This plate joins a cutter bar's beam to its gear case and to the harvester. Datum: crank shaft axis at y = 0, case rim at z = 0; millimetres.

- Case and cover end: 60 wide, z = −22 to 13. M5 screws at y ±24, z −16; 5 mm dowels at y ±24, z −7; M4 screws at y ±24, z 8.
- Harvester: M6 bolts at y ±21, z −32 and −54.
- Beam on the other face: steel tube, y = −6 to 14, z = −12 to −2, joined for good.
- Toothed blades, y = −25 to 13, pass through with their wear strips, 6.07 thick in all, centred on z = 1.
- Felt seal 30 × 21 × 5, centred at y 4, z 1, squeezed to 4 against the case.
- The beam brings up to 24.6 N m, bending the plate out of its plane.
- Soil and hose water; 100 a year.

The beam is joined for good, so the plate is weldable S355. It is laser-cut to 78 × 60 mm, then milled for the felt and the blades.

The felt sets the thickness. Its pocket is 4 mm deep and 2 mm stays behind it, which makes 6 mm. The slit is 6.3 mm wide, close round the 6.07 mm stack, and 43.5 mm long, so the teeth pass through at assembly. Pocket and slit have 3 mm corner radii for the cutter.

At the pair of M6 holes nearest the beam, the net section carries 24.6 N m / 281 mm³ = 88 MPa. The weak place is the 2 mm web between pocket and slit, where part of the beam's weld pulls. It needs a load test.

Welding moves the plate, so the 5.02 mm dowel holes are reamed afterwards, in a jig that locates on the beam.

The model, in build123d:

```python
"""Flange."""

from build123d import *

PIN_LINE = 4  # the drive pins run this far beside the cam shaft's axis
CUT_Z = 1  # the plane in which the blades meet
SLIP = 0.02
LEAD_IN = 0.5
CLEAR = {3: 3.4, 4: 4.5, 5: 5.5, 6: 6.6}
DOWEL_D = 5
FLANGE_SCREW = (5, 16)
COVER_END_SCREW = (4, 12)
NOSE_W = 60
COVER_Z = 13
FLANGE_L, FLANGE_R = 78, 5
FLANGE_T = 6
FLANGE_HOLE_Y, CASE_SCREW_Z, COVER_SCREW_Z, FLANGE_DOWEL_Z = 24, -16, 8, -7
MOUNT_Y, MOUNT_Z = 21, (-32, -54)  # M6 bolts to the harvester's header
SLIT_W, SLIT_Y, POCKET_CORNER_R = 6.3, (-27, 16.5), 3  # the toothed blades go through the flange, and the wear strips fill the slit beside them
FELT_L = 30
FELT_W = 21
FELT_POCKET_DEPTH = 4
CASE_SCREWS, COVER_END_SCREWS, FLANGE_DOWELS = ([(side * FLANGE_HOLE_Y, z) for side in (1, -1)] for z in (CASE_SCREW_Z, COVER_SCREW_Z, FLANGE_DOWEL_Z))
DOWN = (Align.CENTER, Align.CENTER, Align.MAX)


def seat(d, depth, lead_in=LEAD_IN):
    """A fitted bore with its lead-in."""
    Hole(d / 2, depth)
    Cone(d / 2, d / 2 + lead_in, lead_in, align=DOWN, mode=Mode.SUBTRACT)


def flange_outline():
    """The flange's x and y are the drive's y and z."""
    with BuildSketch() as outline:
        with Locations((0, COVER_Z - FLANGE_L / 2)):
            RectangleRounded(NOSE_W, FLANGE_L, FLANGE_R)
        with Locations(*[(side * MOUNT_Y, z) for side in (1, -1) for z in MOUNT_Z]):
            Circle(CLEAR[6] / 2, mode=Mode.SUBTRACT)
    return outline.sketch


def slit_outline():
    with BuildSketch() as outline:
        with Locations((sum(SLIT_Y) / 2, CUT_Z)):
            RectangleRounded(SLIT_Y[1] - SLIT_Y[0], SLIT_W, POCKET_CORNER_R)
    return outline.sketch


def felt_outline():
    with BuildSketch() as outline:
        with Locations((PIN_LINE, CUT_Z)):
            RectangleRounded(FELT_L, FELT_W, POCKET_CORNER_R)
    return outline.sketch


with BuildPart() as flange:
    extrude(flange_outline(), FLANGE_T, dir=(0, 0, 1))
    extrude(slit_outline(), FLANGE_T, dir=(0, 0, 1), mode=Mode.SUBTRACT)
    with BuildSketch(Plane.XY.offset(FLANGE_T)):
        add(felt_outline())
    extrude(amount=-FELT_POCKET_DEPTH, mode=Mode.SUBTRACT)
    with Locations(*CASE_SCREWS):
        Hole(CLEAR[FLANGE_SCREW[0]] / 2)
    with Locations(*COVER_END_SCREWS):
        Hole(CLEAR[COVER_END_SCREW[0]] / 2)
    with Locations(Pos(Z=FLANGE_T)), Locations(*FLANGE_DOWELS):
        seat(DOWEL_D + SLIP, FLANGE_T)

result = flange.part
```
